The last stage of our diffusion pump is a small nozzle that blows oil vapour sideways into the foreline and takes the gas along.

Measure from the axis of the jet stack. The nozzle sits on an upright aluminium tube, 36 mm outside and 28 mm inside, in a 10 mm radial hole. The foreline tube, 17 mm inside, begins 41 mm from the axis, in line with that hole. For cleaning, the whole stack is lifted straight up past the foreline's end, so keep at least 2 mm clear of it. The vapour is at about 250 °C and 3 mbar and should leave at supersonic speed, through a throat of 30 to 35 mm². The nozzle stays on its tube for life.

Supersonic flow needs a throat and then a widening cone. A 6.5 mm throat gives 33 mm². Over the last 12 mm it opens to 10 mm, 79 mm², at about 8° a side, and that still aims well inside the 17 mm foreline.

The body is 12 mm thick, which leaves 1 mm of wall at the mouth. It is 20.5 mm long, so it ends 38.5 mm from the axis and passes the foreline tube with 2.5 mm to spare.

A 9.9 mm shank, 5 mm long, goes through the tube's 4 mm wall. The shoulder behind it stops against the outside and gives the weld its corner. I choose 6061 because the tube is aluminium too: the two can be welded and grow alike. Everything is round on one axis, so it is turned from bar.

The part in CadQuery (millimetres):

```python
"""Ejector. Z = 0 is its shoulder, 18 mm from the axis of the jet stack; Z points outward, to the foreline."""

import cadquery as cq

EDGE = 0.5  # chamfer of turned rims
SLIP = 0.1  # play of turned spigots
EJECTOR_SEAT, EJECTOR_SHANK, EJECTOR_D, EJECTOR_L = 10, 5, 12, 20.5
EJECTOR_THROAT, EJECTOR_MOUTH, EJECTOR_CONE = 6.5, 10, 12

spigot_r = (EJECTOR_SEAT - SLIP) / 2

# half section, turned about Z
result = (
    cq.Workplane("XZ")
    .moveTo(EJECTOR_THROAT / 2, -EJECTOR_SHANK)
    .lineTo(spigot_r - EDGE, -EJECTOR_SHANK)
    .lineTo(spigot_r, -EJECTOR_SHANK + EDGE)
    .lineTo(spigot_r, 0)
    .lineTo(EJECTOR_D / 2, 0)
    .lineTo(EJECTOR_D / 2, EJECTOR_L)
    .lineTo(EJECTOR_MOUTH / 2, EJECTOR_L)
    .lineTo(EJECTOR_THROAT / 2, EJECTOR_L - EJECTOR_CONE)
    .close()
    .revolve(360, (0, 0, 0), (0, 1, 0))
)
```
